- Job: join the two wing tubes of a 10.5 kg drone across its body, and anchor the front parachute mast.
- Datum: the front face of a 3 mm body frame, at the middle of its four M4 screws. These sit at 24 mm to each side and 8 mm up and down.
- Tubes: 22 mm outside, bonded in. Each axis passes 55.4 mm to the side, 14.2 mm ahead and 1 mm below the datum. Going outward it runs 18.5° aft and 2.2° down. The tubes end 73 mm inboard of the wing's root face, which cuts the axis 80 mm from the middle plane.
- Mast: stands on top, 14 mm above the datum, on two M4 screws from below, 21 and 39 mm ahead of the frame.
- Loads: 155 N m of upward bending from each tube; 900 N aft and up at the mast's eye, 48 mm above its foot.
- Outdoors, -30 to 40 °C. 200 a year.

The two wings' moments must meet in one stiff piece, with both bores at a compound angle. I mill it from 6061-T6, so both bores are cut in one block and keep their angle to each other, and anodise it.

The block is 120 mm wide and 28 mm high. Its rear pads lie flat on the frame, its front follows the tubes, and each end is cut square to its tube, about 29 mm wide. Each tube sits 47 mm deep in a 22.1 mm bore. At 155 N m the peak bearing pressure is 6M/(dL²) = 19 MPa, low for aluminium and for the tube.

The downward slope of the tubes helps. Lift presses each tube up at the mouth, where 3.9 mm of metal lies over it, and down at its inner end, where 3.8 mm lies under it. The opposite walls are about 2 mm.

Four blind M4 threads, 8.5 mm deep, take the frame's screws. Two 4.5 mm through holes lie between the tube ends, so the mast's screws clamp through the full height.

The model, in build123d:

```python
"""Wing box. Both joiners are bonded into it; it carries the wing's bending across the pod.

x runs to the left, y aft and z up. The origin is on the frame's front face in the middle plane, at the block's underside: 14 mm below the brief's datum.
"""

import math
from build123d import *

WING_ROOT, ANHEDRAL, INCIDENCE, SWEEP = (80, 356, 107), 2, 1, 18.5
JOINER_D = 22
JOINER_FROM = -73
MAST_SCREWS = (323, 341)
MAIN_FRAME = 362
WING_BOX_Z, WING_BOX_ARM, WING_BOX_MOUTH, WING_BOX_SCREWS = (95, 123), 29, -26, (48, 16)
PITCH = {2: 0.4, 2.5: 0.45, 3: 0.5, 4: 0.7, 5: 0.8, 6: 1, 8: 1.25}  # ISO metric coarse
X, Y, Z = Vector(1, 0, 0), Vector(0, 1, 0), Vector(0, 0, 1)
CUT = Mode.SUBTRACT
SIDES = (1, -1)


def tan(degrees):
    return math.tan(math.radians(degrees))


def rod(d, z0, z1, mode=Mode.ADD):
    with Locations((0, 0, (z0 + z1) / 2)):
        Cylinder(d / 2, abs(z1 - z0), mode=mode)


def bore(d, z0, z1):
    rod(d, z0, z1, CUT)


def turned(*corners, mode=Mode.ADD):
    """A round feature about z, from its (radius, z) corners."""
    outline = Wire.make_polygon([(r, 0, z) for r, z in corners])
    add(Solid.revolve(Face(outline), 360, Axis.Z), mode=mode)


def blind_hole(d, deep):
    """A drilled hole down from z = 0, with the drill's point."""
    turned((0, 0.5), (d / 2, 0.5), (d / 2, -deep), (0, -deep - d / 2 / tan(70)), mode=CUT)


def tapped_hole(d, deep):
    """A blind thread down from z = 0, over a tap hole that is three pitches deeper."""
    blind_hole(d - PITCH[d], deep + 3 * PITCH[d])
    bore(d, 0.5, -deep)


def rounded(corners, r):
    face = Face(Wire.make_polygon([(x, y, 0) for x, y in corners]))
    face = face if face.normal_at().Z > 0 else -face
    return face.fillet_2d(r, face.vertices()) if r else face


def grid(w, h, x=0, y=0):
    return [(x + i * w / 2, y + j * h / 2) for i in SIDES for j in SIDES]


def facing(point, way, x_dir=None):
    """A place whose z points that way."""
    return Plane(Vector(point), x_dir=x_dir, z_dir=way).location


def reflect(v):
    return Vector(-v.X, v.Y, v.Z)


def mirrored(place):
    """The same place on the right side, for a round piece or one that is mirrored in its own x."""
    p = Plane(place)
    return facing(reflect(p.origin), reflect(p.z_dir), -reflect(p.x_dir))


def both(*places, other=mirrored):
    return [*places, *map(other, places)]


def way(place):
    return Plane(place).z_dir


WING = Pos(WING_ROOT) * Rot(0, ANHEDRAL, 0) * Rot(-INCIDENCE, 0, 0)
SPAR_WAY = X.rotate(Axis.Z, SWEEP)


def along_spar(y=0):
    """A place on the root face, y behind the spar, whose z runs outward beside it."""
    return facing((0, y, 0), SPAR_WAY, Z.cross(SPAR_WAY))


SPAR = WING * along_spar()
WING_BOX_SEATS = [facing((x, MAIN_FRAME, z), Y) for x, z in grid(*WING_BOX_SCREWS, 0, sum(WING_BOX_Z) / 2)]
WING_BOX = Pos(0, MAIN_FRAME, WING_BOX_Z[0])

mouth, out = WING_BOX.inverse() * SPAR * Pos(0, 0, WING_BOX_MOUTH), Vector(way(SPAR).X, way(SPAR).Y).normalized()
front = Vector(mouth.position.X, mouth.position.Y) + out.cross(Z) * WING_BOX_ARM / 2
back_x = front.X + front.Y * out.Y / out.X
half = [(14, -13), (14, 0), (back_x, 0), (front.X, front.Y), (8, front.Y - (front.X - 8) * out.Y / out.X)]
with BuildPart() as box:
    with BuildSketch() as plan:
        add(rounded([*half, *((-x, y) for x, y in half[::-1])], 0))
        fillet([v for v in plan.vertices() if abs(v.Y + 13) < 0.01], 7)
    extrude(amount=WING_BOX_Z[1] - WING_BOX_Z[0])
    with Locations(*both(mouth)):
        bore(JOINER_D + 0.1, 3, JOINER_FROM - WING_BOX_MOUTH)
    with Locations(*(WING_BOX.inverse() * seat for seat in WING_BOX_SEATS)):
        tapped_hole(4, 8.5)
    with Locations(*((0, y - MAIN_FRAME) for y in MAST_SCREWS)):
        bore(4.5, 0, WING_BOX_Z[1] - WING_BOX_Z[0])

result = box.part
```
